A mower deck slides up and down on two posts, and each post's bush needs a bracket on the frame rail beside it. Take the post's axis at the rail's mid-height as datum. The rail is 50 mm high and its inner face is 60 mm outboard, with two M10 bolts through it, 44 mm fore and aft. The bush has a 45 mm body and a 74 mm flange; the flange's underside must sit 48 mm up, and the body ends 65 mm below the datum. Four M6 screws on a 60 mm circle hold it, reaching 6 mm below the flange. Sideways force is up to 930 N near the flange. The machine works outdoors; 600 brackets a year.

The bush is long and has to be held at both ends, so the bracket is a channel: two flanges, 115 mm apart over their outsides, joined by a web against the rail. The bush's flange rests on the upper one and its body ends inside the lower one. Both have a 45.6 mm hole.

One piece of 6 mm S235, laser cut and folded twice, does this without a weld that could pull the two holes out of line. Six millimetres gives the M6 screws a thread one diameter deep, so no nuts are needed under the flange.

A 930 N push along the rail acts 60 mm from the web and makes 56 N m. The two bolts, 88 mm apart, take that with 640 N each. A pull away from the rail is harder on them. It acts 48 mm above the bolts, and the web heels where the rail's flat face ends, 19 mm below them, as the rail's corners have a 6 mm radius. The bolts then hold 930 x (48 + 19) / 19 = 3280 N, or 1640 N each, which is little for an M10. The web bends with 45 N m, and between its holes that makes 58 MPa, a quarter of S235's yield strength. The bolts' holes are 11 mm. The flanges reach 102 mm from the web's back, which puts 42 mm of plate beyond the post's axis.

CAD program (CadQuery, mm):

```python
"""Guide bracket. Drawn about the post at the height of the rail's middle, its back toward +x."""

from math import cos, radians, sin
import cadquery as cq

SIDES = (-1, 1)  # the two bolts, fore and aft of the post
CLEAR = {3: 3.4, 4: 4.5, 5: 5.5, 6: 6.6, 8: 9, 10: 11, 12: 13.5, 16: 17.5, 20: 21}


def polar(r, angle, about=(0, 0)):
    return about[0] + r * cos(radians(angle)), about[1] + r * sin(radians(angle))


TUBE = 50
FRAME_Z = 457
RAIL_X = 412
RAIL_IN = RAIL_X - TUBE / 2
POST_X = 327
GUIDE_T, GUIDE_Z, GUIDE_L, GUIDE_REACH, GUIDE_BOLT = 6, (390, 505), 150, 102, 44
LINEAR_BUSH = (45, 123, 74, 10, 60)  # sizes of LMF30L: body, length, flange, its thickness, bolt circle


def channel(x, low, high, length, r):
    """A block from x toward +x, between low and high, with its two far edges rounded."""
    return (
        cq.Workplane("XY", origin=(x, 0, low))
        .box(length, GUIDE_L, high - low, centered=(False, True, False))
        .edges("|Y and >X")
        .fillet(r)
    )


BUSH_SCREWS = [polar(LINEAR_BUSH[4] / 2, 45 + 90 * k) for k in range(4)]

back, (low, high) = RAIL_IN - POST_X, [z - FRAME_Z for z in GUIDE_Z]
front = back - GUIDE_REACH
top = cq.Workplane("XY", origin=(0, 0, high))
rear = cq.Workplane("YZ", origin=(back, 0, 0))

bracket = (
    channel(front, low, high, GUIDE_REACH, 7.5 + GUIDE_T)
    .cut(channel(front, low + GUIDE_T, high - GUIDE_T, GUIDE_REACH - GUIDE_T, 7.5))
    .copyWorkplane(top)
    .pushPoints([(0, 0)])
    .hole(LINEAR_BUSH[0] + 2 * 0.3)
    .copyWorkplane(top)
    .pushPoints(BUSH_SCREWS)
    .hole(2 * 3, GUIDE_T)
    .copyWorkplane(rear)
    .pushPoints([(k * GUIDE_BOLT, 0) for k in SIDES])
    .hole(CLEAR[10], 3 * GUIDE_T)
)

result = bracket
```
